An electric screwdriver hangs upright on a small sprung slide. This part carries it in front of the slide's plate.

- Datum: driver's axis; height 0 at the driver's shoulder, which rests on this part.
- Driver: 33 mm across at the shoulder; below the shoulder its nose and collar are up to 28 mm across, and it goes in from above.
- A clamp sits on top round the driver, with M4 screws at x ±24, level with the axis.
- Slide plate: a seat 36 wide, from height 0 down to −12, 30 behind the axis. A 1 mm shoulder limits it at the top. M5 screws come through from behind at x ±10, height −6.
- From x ±19.5 outward, other parts start 1 mm behind the seat.
- It rises through an opening 77 mm wide.
- Loads: 49 N down on the axis, 0.7 N·m about it.
- 200 a year.

Squareness matters more than strength here: any tilt shows at the bit. The bracket is therefore one milled block of 6061, anodised. Its top edge meets the seat's shoulder, which squares it without dowels.

It is 12 mm thick, the full height of the seat. The 49 N at 30 mm make 1.5 N·m, and the M5 screws act 6 mm from the lower edge, so each pulls about 120 N. That is little for the 10 mm of thread that they engage.

The bore is 28.3 mm, so the driver drops in with its collar on and rests on its shoulder. Threads for the clamp go right through at x ±24, about 8 mm clear of the bore. The 71 mm width leaves 3 mm a side in the opening. The rear face is straight and stays clear of the parts behind, and the front corners are rounded to 6 mm.

CAD program (build123d, mm):

```python
"""Driver bracket. Its origin is on the driver's axis at the underside, 12 mm below the brief's height 0."""

from functools import cache, wraps
from build123d import *

UP = (0, 0, 1)
RIGHT = (1, 0, 0)
REAR = (0, 1, 0)
FRONT = (0, -1, 0)
SIDES = (-1, 1)
CUT = Mode.SUBTRACT
PITCH = {3: 0.5, 4: 0.7, 5: 0.8, 6: 1, 8: 1.25}
CORE = {3: 2.5, 4: 3.3, 5: 4.2, 6: 5, 8: 6.8}
LEAD_IN = 0.5
RAIL_12 = dict(w=12, h=8, pitch=25, top=13, gap=3, block=(45.4, 32.4, 27), holes=(20, 20), deep=3.5)  # MGN12H
RAIL_GROOVE = 1
SLIDE_Y = (270, 278)
FLOAT_RAIL_Y = SLIDE_Y[0] + RAIL_GROOVE
FLOAT_Y = (251, FLOAT_RAIL_Y - RAIL_12["top"])
BIT_Y, BRACKET_HALF, BRACKET_Y, BRACKET_Z = 222, 35.5, 193, (399, 411)
BRACKET_SEAT_Y = FLOAT_Y[0] + 1  # the shoulder of this rebate squares the driver to its rail
BRACKET_SCREWS = [(s * 10, FLOAT_Y[1], sum(BRACKET_Z) / 2) for s in SIDES]
CLAMP_SCREW_X = 24
DRIVER_NOSE_D = 28


def drawn_at(*origin):
    """For a piece that is dimensioned from the machine's datums: it is kept about this origin of its own, and .place puts it back."""
    def wrap(make):
        @cache
        @wraps(make)
        def about_origin():
            return make().translate(-Vector(origin), transform=True)
        about_origin.place = [Pos(*origin)]
        return about_origin
    return wrap


def span(size, middle=0):
    return middle - size / 2, middle + size / 2


def shifted(points, way, distance):
    return [tuple(Vector(p) + Vector(way) * distance) for p in points]


def spots(points, out):
    """Locations on a face whose outward normal is out."""
    return [Plane(Vector(p), x_dir=REAR if abs(Vector(out).X) > 0.9 else RIGHT, z_dir=out).location for p in points]


def block(xs, ys, zs, mode=Mode.ADD, r=0, along=2):
    """A block between three pairs of planes; r rounds its edges along x (0), y (1) or z (2)."""
    size, middle = [abs(b - a) for a, b in (xs, ys, zs)], [(a + b) / 2 for a, b in (xs, ys, zs)]
    with BuildSketch((Plane.YZ, Plane.ZX, Plane.XY)[along]) as outline:
        u, v = size[(along + 1) % 3], size[(along + 2) % 3]
        RectangleRounded(u, v, r) if r else Rectangle(u, v)
    middle[along] -= size[along] / 2
    extrude(Pos(*middle) * outline.sketch, amount=size[along], dir=(RIGHT, REAR, UP)[along], mode=mode)


def drill(points, out, d, depth):
    with Locations(*spots(points, out)):
        Cylinder(d / 2, depth, align=(Align.CENTER, Align.CENTER, Align.MAX), mode=CUT)


def tap(points, out, m, depth, through=False):
    drill(points, out, m, depth)
    if not through:
        drill(points, out, CORE[m], depth + 2 * PITCH[m])


def lead_in(points, out, d, size=LEAD_IN):
    with Locations(*spots(points, out)):
        Cone(d / 2, d / 2 + size, size, align=(Align.CENTER, Align.CENTER, Align.MAX), mode=CUT)


CLAMP_POINTS = [(s * CLAMP_SCREW_X, BIT_Y, BRACKET_Z[1]) for s in SIDES]


@drawn_at(0, BIT_Y, BRACKET_Z[0])
def make_driver_bracket():
    t, top = BRACKET_Z[1] - BRACKET_Z[0], [(0, BIT_Y, BRACKET_Z[1])]
    with BuildPart() as bracket:
        block(span(2 * BRACKET_HALF), (BRACKET_Y, BRACKET_SEAT_Y), BRACKET_Z)
        fillet(bracket.edges().filter_by(Axis.Z).group_by(Axis.Y)[0], 6)
        drill(top, UP, DRIVER_NOSE_D + 0.3, t)
        lead_in(top, UP, DRIVER_NOSE_D + 0.3)
        tap(CLAMP_POINTS, UP, 4, t, through=True)
        tap(shifted(BRACKET_SCREWS, FRONT, FLOAT_Y[1] - BRACKET_SEAT_Y), REAR, 5, 12)
    return bracket.part


result = make_driver_bracket()
```
